A generator set stands on a drag skid with two long side beams. Five equal members tie the beams together, and the front four also carry the frame under engine and alternator.

Heights are from the floor, widths from the skid's centre line.
- The beams' webs are 1,824 mm apart. Between their flanges, heights from 13 to 253 mm are free.
- The frame's two rails lie at 253 mm. Each has a hole for an M16 bolt at 690 mm, 42 mm behind the member's middle.
- The rear member carries no rails. It holds a gas pipe's anchor by one M16 bolt at 690 mm, 42 mm ahead of its middle.
- Two members close the ends of a 3 mm drip pan, whose underside is at 120 mm.
- Each rail presses with up to 7.5 kN at 574 mm, plus shocks from rough ground.
- The frame has an earth cable, and the skid is earthed through the frame's bolts.
- Used outdoors. 750 a year.

One member has to serve five places, so it is a plain length of wide-flange beam with two holes and a chamfer on top of each end. It is sawn from S355, 152 x 152 mm, and drilled.

- **Ends:** at 152 mm high the beam passes between the side beams' flanges, which leave 240 mm. Square cuts at 1,824 mm therefore meet the webs, except at the top. There the member lies against the upper flange, and a rolled side beam has a fillet of up to 16 mm between flange and web, which a square end would foul. So the top edge of each end has a 16 mm chamfer at 45 degrees. This keeps the upper flange off the web, and it is welded along the edge of the side beam's upper flange instead. That weld takes only the middle 120 mm, as the house's front wall stands close to the front member's corners.
- **Strength:** the rails press 338 mm from the webs. 7,500 x 338 / 219,600 mm3 = 12 MPa, so shocks have ample reserve.
- **Flange:** its width matters more than its strength. The bolts' centres are 38.5 mm from the web, which leaves room for an M16 nut and a spanner.
- **Holes:** both 17.5 mm holes are on the same side of the web. Turned end for end, the same piece puts them ahead of its middle, where the gas anchor needs one.
- **Web:** it stands upright and closes the drip pan's end.

Members and rails are both masked round the bolts when they are painted, so that the earth path is bare steel.

The part in OpenSCAD (millimetres):

```openscad
// Cross member. x = 0 is the skid's centre line, y = 0 the middle of the web, and z = 0 the underside, 101 mm above the floor.
// On the front four members +y points ahead, on the rear one behind.

$fn = 96;

NEAR = -1;
FAR = 1;
BOTH = [NEAR, FAR];
CLEAR_16 = 17.5;
RUNNER_Y = 916;
RUNNER_WEB = 8;
RUNNER_FILLET = 16;  // the most that a rolled side beam has between flange and web
CROSS_H = 152;
CROSS_WEB = 7;
CROSS_FLANGE = 10;
CROSS_GAUGE = 42;
CROSS_L = 2 * RUNNER_Y - RUNNER_WEB;
RAIL_IN = 570;
eps = 0.1;

// The corners of an outline that is symmetric about u = 0.
function mirrored(half) =
    concat(half, [for (k = [len(half) - 1 : -1 : 0]) [-half[k][0], half[k][1]]]);

module beam_section(wide, high, web, flange) {
    polygon(mirrored([
        [wide / 2, 0],
        [wide / 2, flange],
        [web / 2, flange],
        [web / 2, high - flange],
        [wide / 2, high - flange],
        [wide / 2, high]
    ]));
}

module rail_bolt_holes() {
    for (side = BOTH)
        translate([side * (RAIL_IN + 120), -CROSS_GAUGE, CROSS_H - CROSS_FLANGE - eps])
            cylinder(d = CLEAR_16, h = CROSS_FLANGE + 2 * eps);
}

// They clear the fillets under the side beams' upper flanges.
module end_chamfers() {
    for (side = BOTH)
        translate([side * CROSS_L / 2, 0, CROSS_H])
            rotate([0, 45, 0])
                cube([RUNNER_FILLET * sqrt(2), CROSS_H + 2 * eps, RUNNER_FILLET * sqrt(2)], center = true);
}

module member() {
    difference() {
        rotate([90, 0, 90])
            linear_extrude(height = CROSS_L, center = true)
                beam_section(CROSS_H, CROSS_H, CROSS_WEB, CROSS_FLANGE);
        rail_bolt_holes();
        end_chamfers();
    }
}

member();
```
